A robot reducer takes its drive, 11.5 N m rated and 28.8 N m at peak at up to 1,215 rpm, through a central shaft that goes in from the output side. With zero at the output face and positive outwards, taper bearings of 16 mm bore lie at −82 to −68 and −38 to −24 mm, their cups held outwards; three 56-tooth, module 1, 20° gears at radius 42 run at −17.5 to −8.5; a pressed-on collar of 16 mm bore lies at −4.7 to +3.6 and seats the customer's drive gear, whose 18 mm long hub has a 10-tooth, module 1.5, 30° spline and passes over the thread of its M12 x 1 clamping nut. The shaft may reach +40 mm, works in grease, and 5,000 are needed a year.

On 42 mm centres the 56-tooth gears need a 28-tooth pinion, 30 mm over its tips. It is cut in one with the shaft, in 16MnCr5 turned from bar, and carburised with the spline.

Because the shaft enters through the front bearing, nothing that passes it may exceed its 16 mm bore by more than a light press fit. Two circlips at the ends of a 15.9 mm waist therefore support the bearing cones, where shoulders could not pass.

The spline carries the whole torque. At its 12.1 mm root, 28.8 N m gives 83 MPa. It starts 2.5 mm below the hub's seat, inside the collar, so the hub is engaged right up to its seat. Its gaps are milled, since a hob would run out into the pinion.

The M12 thread is small enough for the hub to pass. Beyond it, two flats 9 mm apart hold the shaft while the nut is tightened. The tip ends at +33.5 mm.

The model, in CadQuery:

```python
"""Input shaft. Heights count outwards from a plane 90 mm inside the output face, so the brief's zero is z = 90."""

import math
import cadquery as cq

EDGE = 0.5  # usual chamfer
DEBURR = 0.3  # light chamfer
MID_Z = 36  # this, PACK and WASHER_T only serve to place the front bearing
PACK = 29
PACK_FRONT_Z = MID_Z + PACK / 2
TAPER_BORE = 16
TAPER_T = 14
JOURNAL_D = TAPER_BORE + 0.01  # m5
JOURNAL_RELIEF_D, JOURNAL_RELIEF_W = 15.6, 1  # for the grinding wheel
CLIP_T = 1  # DIN 471 16 x 1
CLIP_GROOVE_W = 1.1
CLIP_GROOVE_D = 15.2
WASHER_T = 1.5
FRONT_CUP_Z = PACK_FRONT_Z + WASHER_T + TAPER_T
CENTRE_D, CENTRE_MOUTH, CENTRE_DEPTH = 2, 4.2, 4.5  # DIN 332 A2
MODULE = 1
PRESSURE_ANGLE = 20
PINION_TEETH = 28
BACKLASH = 0.04  # off each wheel
SPLINE_TEETH = 10
SPLINE_MODULE = 1.5
SPLINE_ANGLE = 30
SPLINE_D = 15.8
HUB_MAJOR_D = 16.2
INPUT_ROOT_R = 0.75  # the flanks are true down to 13.5, so the input takes any hub INT 10z x 1.5m x 30P or 30R
INPUT_SPLINE_PLAY = 0.04  # off a tooth, fit f
INPUT_CUP_Z = 8
REAR_CLIP_Z, FRONT_CLIP_Z = INPUT_CUP_Z + TAPER_T, FRONT_CUP_Z - TAPER_T - CLIP_T  # behind the cones
WAIST_REAR_Z, WAIST_FRONT_Z = REAR_CLIP_Z + CLIP_T, FRONT_CLIP_Z  # the groove walls on which the preload bears
INPUT_NECK_D, INPUT_NECK_FILLET = 20, 1
INPUT_WAIST_D = 15.9
PINION_Z = 72
PINION_TOP_Z = 85.3
COLLAR_H = 8.3
COLLAR_BORE = 16
COLLAR_SEAT_D = COLLAR_BORE + 0.03
COLLAR_SEAT_FILLET = 0.5
COLLAR_MOUTH_H = 2.5
INPUT_SPLINE_Z = PINION_TOP_Z + COLLAR_H - COLLAR_MOUTH_H
INPUT_SPLINE_TOP_Z = 108.7
INPUT_THREAD = 12  # M12 x 1 for the nut of the drive gear, DIN 981 KM1; the gear's hub passes over it
INPUT_RELIEF_D = 10.6
INPUT_RELIEF_W = 1.5
THREAD_TOP_Z = 117.4
THREAD_CHAMFER = 0.8
TIP_D = 10.5
TIP_Z = 123.5
FLATS = 9
TIP_CENTRE_D, TIP_CENTRE_MOUTH, TIP_CENTRE_DEPTH = 2.5, 5.3, 5.5  # DIN 332 A2.5


def polar(radius, angle):
    return radius * math.cos(math.radians(angle)), radius * math.sin(math.radians(angle))


def spin(point, angle):
    return polar(math.hypot(*point), math.degrees(math.atan2(point[1], point[0])) + angle)


def turned(*points):
    """A round piece, from the (diameter, height) corners of its half section."""
    return cq.Workplane("XZ").polyline([(d / 2, z) for d, z in points]).close().revolve(360, (0, 0), (0, 1))


def centre_hole(d, mouth, depth, way):
    cone = (mouth - d) / 2 / math.tan(math.radians(30))
    point = d / 2 / math.tan(math.radians(59))
    return turned((0, 0), (mouth, 0), (d, way * cone), (d, way * depth), (0, way * (depth + point)))


def ring_at(body, z, d):
    """The circular edge of diameter d at height z."""
    return body.edges("%CIRCLE").filter(lambda e: abs(e.Center().z - z) < 0.01 and abs(e.radius() - d / 2) < 0.01)


def involute(teeth, module, angle, thinning, low_d, high_d):
    """Five points up the flank that bounds a tooth gap on +x; the tooth is thinner than half a pitch by thinning."""
    pressure = math.radians(angle)
    base = module * teeth / 2 * math.cos(pressure)
    at_base = (math.pi / 2 + thinning / module) / teeth - math.tan(pressure) + pressure
    low, high = (math.sqrt(max((d / 2 / base) ** 2 - 1, 0)) for d in (low_d, high_d))
    rolls = [low + (high - low) * k / 4 for k in range(5)]
    return [polar(base * math.hypot(1, roll), math.degrees(at_base + roll - math.atan(roll))) for roll in rolls]


def gear_outline(plane, teeth):
    """Outline of involute teeth with flat roots and a gap on +x. Under the base circle the flanks are radial."""
    root_d, tip_d = MODULE * (teeth - 2.5), MODULE * (teeth + 2)
    pitch = 360 / teeth
    flank = involute(teeth, MODULE, PRESSURE_ANGLE, BACKLASH, root_d, tip_d)
    foot = polar(root_d / 2, math.degrees(math.atan2(flank[0][1], flank[0][0])))
    side = [foot, *flank]
    outline = plane.moveTo(foot[0], -foot[1])
    for k in range(teeth):
        up = [spin(point, pitch * k) for point in side]
        down = [spin((x, -y), pitch * (k + 1)) for x, y in reversed(side)]
        outline = (
            outline.threePointArc(polar(root_d / 2, pitch * k), up[0])
            .lineTo(*up[1])
            .threePointArc(up[2], up[3])
            .threePointArc(up[4], up[5])
            .threePointArc(polar(tip_d / 2, pitch * (k + 0.5)), down[0])
            .threePointArc(down[1], down[2])
            .threePointArc(down[3], down[4])
            .lineTo(*down[5])
        )
    return outline.close()


def spline_flank(root_r, thinning, inset=0):
    """Points up a spline's flank from its root fillet to beyond the tip; inset by root_r, they are the centres of a round that rolls along it."""
    pressure = math.radians(SPLINE_ANGLE)
    base = SPLINE_MODULE * SPLINE_TEETH / 2 * math.cos(pressure)
    nested = math.tan(pressure) - pressure + root_r / base - (math.pi / 2 + thinning / SPLINE_MODULE) / SPLINE_TEETH
    roll = 0.5
    for _ in range(6):  # the round touches both flanks where the involute function equals nested
        roll -= (roll - math.atan(roll) - nested) * (1 + roll**-2)
    ends = (roll - (root_r - inset) / base, math.sqrt((HUB_MAJOR_D / 2 / base) ** 2 - 1) + inset / base)
    return involute(SPLINE_TEETH, SPLINE_MODULE, SPLINE_ANGLE, thinning - 2 * inset / math.cos(pressure), *[2 * base * math.hypot(1, end) for end in ends])


def spline_gap(plane, root_r, thinning):
    """One gap of a shaft's spline, on +x."""
    flank, middle = spline_flank(root_r, thinning), spline_flank(root_r, thinning, root_r)[0][0]
    other = [(x, -y) for x, y in flank]
    return (
        plane.moveTo(*other[0])
        .threePointArc((middle - root_r, 0), flank[0])
        .threePointArc(flank[1], flank[2])
        .threePointArc(flank[3], flank[4])
        .threePointArc((HUB_MAJOR_D / 2, 0), other[4])
        .threePointArc(other[3], other[2])
        .threePointArc(other[1], other[0])
        .close()
    )


relief_top = INPUT_SPLINE_TOP_Z + INPUT_RELIEF_W
rear_groove, front_groove = WAIST_REAR_Z - CLIP_GROOVE_W, WAIST_FRONT_Z + CLIP_GROOVE_W
shaft = turned(
    (0, INPUT_CUP_Z), (JOURNAL_D - 2 * EDGE, INPUT_CUP_Z), (JOURNAL_D, INPUT_CUP_Z + EDGE), (JOURNAL_D, rear_groove),
    (CLIP_GROOVE_D, rear_groove), (CLIP_GROOVE_D, WAIST_REAR_Z), (INPUT_WAIST_D, WAIST_REAR_Z),
    (INPUT_WAIST_D, WAIST_FRONT_Z), (CLIP_GROOVE_D, WAIST_FRONT_Z), (CLIP_GROOVE_D, front_groove),
    (JOURNAL_D, front_groove), (JOURNAL_D, FRONT_CUP_Z - JOURNAL_RELIEF_W), (JOURNAL_RELIEF_D, FRONT_CUP_Z - JOURNAL_RELIEF_W), (JOURNAL_RELIEF_D, FRONT_CUP_Z),
    (INPUT_NECK_D, FRONT_CUP_Z), (INPUT_NECK_D, PINION_TOP_Z), (COLLAR_SEAT_D, PINION_TOP_Z), (COLLAR_SEAT_D, INPUT_SPLINE_Z - EDGE),
    (SPLINE_D, INPUT_SPLINE_Z), (SPLINE_D, INPUT_SPLINE_TOP_Z - EDGE), (SPLINE_D - 2 * EDGE, INPUT_SPLINE_TOP_Z),
    (INPUT_RELIEF_D, INPUT_SPLINE_TOP_Z), (INPUT_RELIEF_D, relief_top), (INPUT_THREAD, relief_top),
    (INPUT_THREAD, THREAD_TOP_Z - THREAD_CHAMFER), (TIP_D, THREAD_TOP_Z), (TIP_D, TIP_Z - DEBURR), (TIP_D - 2 * DEBURR, TIP_Z), (0, TIP_Z),
)

pinion = gear_outline(cq.Workplane("XY", origin=(0, 0, PINION_Z)), PINION_TEETH).extrude(PINION_TOP_Z - PINION_Z)
shaft = shaft.union(pinion)
shaft = ring_at(shaft, PINION_Z, INPUT_NECK_D).fillet(INPUT_NECK_FILLET)
shaft = ring_at(shaft, PINION_TOP_Z, COLLAR_SEAT_D).fillet(COLLAR_SEAT_FILLET)

gap = spline_gap(cq.Workplane("XY", origin=(0, 0, INPUT_SPLINE_Z)), INPUT_ROOT_R, INPUT_SPLINE_PLAY).extrude(INPUT_SPLINE_TOP_Z - INPUT_SPLINE_Z)
for k in range(SPLINE_TEETH):
    shaft = shaft.cut(gap.rotate((0, 0, 0), (0, 0, 1), (k + 0.5) * 360 / SPLINE_TEETH))

flats = (
    cq.Workplane("XY", origin=(0, 0, THREAD_TOP_Z))
    .pushPoints([(FLATS, 0), (-FLATS, 0)])
    .rect(FLATS, TIP_D)
    .extrude(TIP_Z - THREAD_TOP_Z)
)
rear_hole = centre_hole(CENTRE_D, CENTRE_MOUTH, CENTRE_DEPTH, 1).translate((0, 0, INPUT_CUP_Z))
tip_hole = centre_hole(TIP_CENTRE_D, TIP_CENTRE_MOUTH, TIP_CENTRE_DEPTH, -1).translate((0, 0, TIP_Z))

result = shaft.cut(flats).cut(rear_hole).cut(tip_hole)
```
